At the front of a pallet robot, its computer and safety electronics lie across two frame rails, behind a removable panel. Design what they stand on, for 150 robots a year.

The rails are 60 wide at 500 mm centres. Level with their tops are four M6 threads, 130 mm apart along the robot and 584 mm across it. Measured from the middle of that pattern, a bulkhead stands 136 mm behind and the panel 115 mm in front. Keep 40 mm free along the bulkhead, where cables drop.

Units (length x width, M4 screws on the length plus 14): computer 190 x 120, safety controller 140 x 70, network switch 100 x 60, sensor unit 64 x 96. Together they weigh 2.4 kg. A technician changes them by hand through the panel's opening, 426 x 88 mm, and can't reach underneath.

The rails already give a level seat, so a flat plate across them is enough: 3 mm aluminium 5052, laser-cut, 170 x 608 mm. Over the 440 mm between the rails it sags less than 1.5 mm under some 32 N of units and plate, which does no harm here.

At 170 mm wide it leaves 51 mm beside the bulkhead for cables. The computer is longer than that width, so it is turned to lie along the tray, 25 mm off the middle, straight behind the opening. The network switch stands on one side of it, and the safety controller and sensor unit on the other.

The units' holes are 5.4 mm, for clinched M4 nuts. With threads fixed in the plate, knurled screws can be turned by hand from above. The sensor unit's inner screw stands between that unit and the safety controller, which are 42 and 50 mm high. With the computer in the middle, the gap there would be only 17 mm, and finger and thumb wouldn't fit. So the controller, computer and switch all stand 25 mm further along the plate, away from the sensor unit, which makes the gap 42 mm. The switch's nuts, 205 mm from the middle, still miss the rail, which begins at 220 mm. The four mounting holes are 7 mm for M6, because the threads below sit on a welded frame and won't be exactly in place.

CAD program (CadQuery, mm):

```python
"""Control tray."""

import math

import cadquery as cq

SHEET = 3
WIDE = {4: 4.8, 6: 7, 8: 10}  # ISO 273 coarse, for holes that meet a weldment
CLINCH_HOLE = {4: 5.4, 5: 6.4, 6: 8.7, 8: 10.5}
RAIL_W = 60
RAIL_Y = 250
TRAY_LUG = 24
END_TRAY = (170, 2 * RAIL_Y + RAIL_W + 2 * TRAY_LUG)
END_TRAY_SCREWS = (130, 2 * RAIL_Y + RAIL_W + TRAY_LUG)
EAR = 14
UNITS = {"Servo drive": (170, 80, 45, 7), "Fuse block": (150, 30, 32, 6), "Bus bar": (150, 26, 24, 6), "Brake chopper": (150, 36, 40, 2),
         "Converter 24 V": (76, 60, 36, 3), "Converter 12 V": (76, 60, 36, 4),
         "Computer": (190, 120, 50, 10), "Ethernet switch": (100, 60, 30, 5), "Safety controller": (140, 70, 50, 9), "Sonar unit": (64, 96, 42, 4), "Buzzer": (36, 36, 24, 1),
         "Main fuse": (80, 30, 26, 2), "Contactor": (66, 54, 48, 3), "Precharge resistor": (60, 22, 16, 2), "Service fuse": (50, 22, 20, 2),
         "Charge fuse": (80, 30, 26, 2), "Charge diode": (80, 40, 26, 3)}
# the computer stands 25 mm off the middle, and the next two move with it, so that finger and thumb reach the sonar unit's inner screw
CONTROL_UNITS = [("Computer", 10, 25, 90), ("Ethernet switch", 0, 205, 0), ("Safety controller", 0, -141, 0), ("Sonar unit", 0, -RAIL_Y, 90)]


def unit_screws(layout):
    """Where the units of one tray are screwed down."""
    spots = []
    for name, x, y, angle in layout:
        reach = (UNITS[name][0] + EAR) / 2
        a = math.radians(angle)
        spots += [(x + s * reach * math.cos(a), y + s * reach * math.sin(a)) for s in (-1, 1)]
    return spots


layout = CONTROL_UNITS

tray = (
    cq.Workplane("XY")
    .box(*END_TRAY, SHEET, centered=(True, True, False))
    .edges("|Z")
    .fillet(10)
    .faces(">Z")
    .workplane(origin=(0, 0, SHEET))
    .rect(*END_TRAY_SCREWS, forConstruction=True)
    .vertices()
    .hole(WIDE[6])
    .faces(">Z")
    .workplane(origin=(0, 0, SHEET))
    .pushPoints(unit_screws(layout))
    .hole(CLINCH_HOLE[4])
)

result = tray
```
